Design the small gear that drives a mixer's drum at a right angle, 13 times slower than itself. Origin: where the two axes cross; x along your gear's axis.

The mating ring is cast iron with 130 straight teeth that converge on the origin. Its pitch radius is 346 mm at the outer end, the pressure angle 25°, and its teeth stand 0.8 module above the pitch line. They are open from 324 to 343 mm radius. Total backlash is 2 mm, shared equally, because the drum sags and its teeth are rough.

Your gear sits on a 15 mm shaft that ends at x = 325. A bearing's face is at x = 358, inside a 35 mm bore that begins at x = 352. A 5 mm cross pin at x = 348 holds the gear.

Tooth force is up to 610 N. Some grit gets in. 4,000 a year.

A ratio of 13 gives 10 teeth, and the module is 2 × 346/130 = 5.3 mm at 346 mm radius. Ten teeth are few, but at 25° with a 0.8 module addendum undercut starts only below nine.

The load is light for this size. With 16 mm of face, 610 N gives a root stress near 30 MPa. Cast iron carries that, and sand-cast teeth save a cutting operation. The teeth taper toward the origin, are 1 mm thinner than nominal for their share of the backlash, and have 2.2 mm root fillets.

They run from x = 325 to 341, which leaves 2 mm to the end of the ring's open gaps. A hub of about 28 mm continues to x = 355. It enters the 35 mm bore freely, stops 3 mm before the bearing, and puts the pin in the middle of its length. Bore and pin hole are machined after casting.

The model, in CadQuery:

```python
"""Pinion."""

from math import acos, cos, degrees, hypot, radians, sin, tan
import cadquery as cq

FLANGE_R = 346
RING_TEETH, PINION_TEETH, RING_IN, PRESSURE_ANGLE, BACKLASH = 130, 10, 324, 25, 2
TOOTH_END = 344
MODULE = 2 * FLANGE_R / RING_TEETH  # cast bevel teeth, at their outer end
PITCH_R, ADDENDUM, DEDENDUM = MODULE * PINION_TEETH / 2, 0.8 * MODULE, 1.25 * MODULE
CRADLE_X = 375
CRADLE_D = 40
PIVOT_X = CRADLE_X - CRADLE_D / 2 - 3
SHAFT_BEARING = (15, 35, 11)  # 6202-2RS
PINION_FACE, PINION_END, PINION_PIN_X, PINION_HUB = TOOTH_END - 3, PIVOT_X + 3, 348, 28
SHAFT_X = RING_IN + 1


def polar(r, angle):
    return (r * cos(radians(angle)), r * sin(radians(angle)))


def toward_apex(face, x0, x1):
    """The bevel tooth form: a section drawn at the ring's outer radius, shrinking toward the drum's middle."""
    wires = [face.outerWire().scale(x / FLANGE_R).translate(cq.Vector(x, 0, 0)) for x in (x0, x1)]
    return cq.Solid.makeLoft(wires, True)


def pinion_section():
    base = PITCH_R * cos(radians(PRESSURE_ANGLE))
    involute = lambda r: degrees(tan(acos(base / r)) - acos(base / r))
    half = 90 / PINION_TEETH - degrees(BACKLASH / 4 / PITCH_R) + involute(PITCH_R)
    radii = [base + 0.4 + k * (PITCH_R + ADDENDUM - base - 0.4) / 4 for k in range(5)]
    root, foot = PITCH_R - DEDENDUM, half + 3
    section = cq.Workplane("YZ").moveTo(*polar(root, 90 - foot))
    for a in (90 + k * 360 / PINION_TEETH for k in range(PINION_TEETH)):
        rise, fall = ([polar(r, a + side * (half - involute(r))) for r in radii] for side in (-1, 1))
        section = (
            section.lineTo(*rise[0])
            .spline(rise[1:], includeCurrent=True)
            .threePointArc(polar(radii[-1], a), fall[-1])
            .spline(fall[-2::-1], includeCurrent=True)
            .lineTo(*polar(root, a + foot))
            .threePointArc(polar(root, a + 180 / PINION_TEETH), polar(root, a + 360 / PINION_TEETH - foot))
        )
    face = cq.Face.makeFromWires(section.close().val())
    return face.fillet2D(2.2, [v for v in face.Vertices() if hypot(v.Y, v.Z) < root + 0.1])


bored = True

hub = (
    cq.Workplane("YZ", origin=(PINION_FACE, 0, 0))
    .circle(PINION_HUB / 2 + 0.5)
    .extrude(PINION_END - PINION_FACE, taper=2)
)
pinion = (
    cq.Workplane(obj=toward_apex(pinion_section(), SHAFT_X, PINION_FACE))
    .union(hub)
    .edges(cq.selectors.NearestToPointSelector((PINION_FACE, 0, 0)))
    .fillet(2)
)
if bored:
    bore = cq.Workplane("YZ", origin=(FLANGE_R, 0, 0)).circle(SHAFT_BEARING[0] / 2).extrude(PINION_HUB, both=True)
    pin = cq.Workplane("XZ", origin=(PINION_PIN_X, 0, 0)).circle(2.5).extrude(PINION_HUB, both=True)
    pinion = pinion.cut(bore).cut(pin)

result = pinion
```
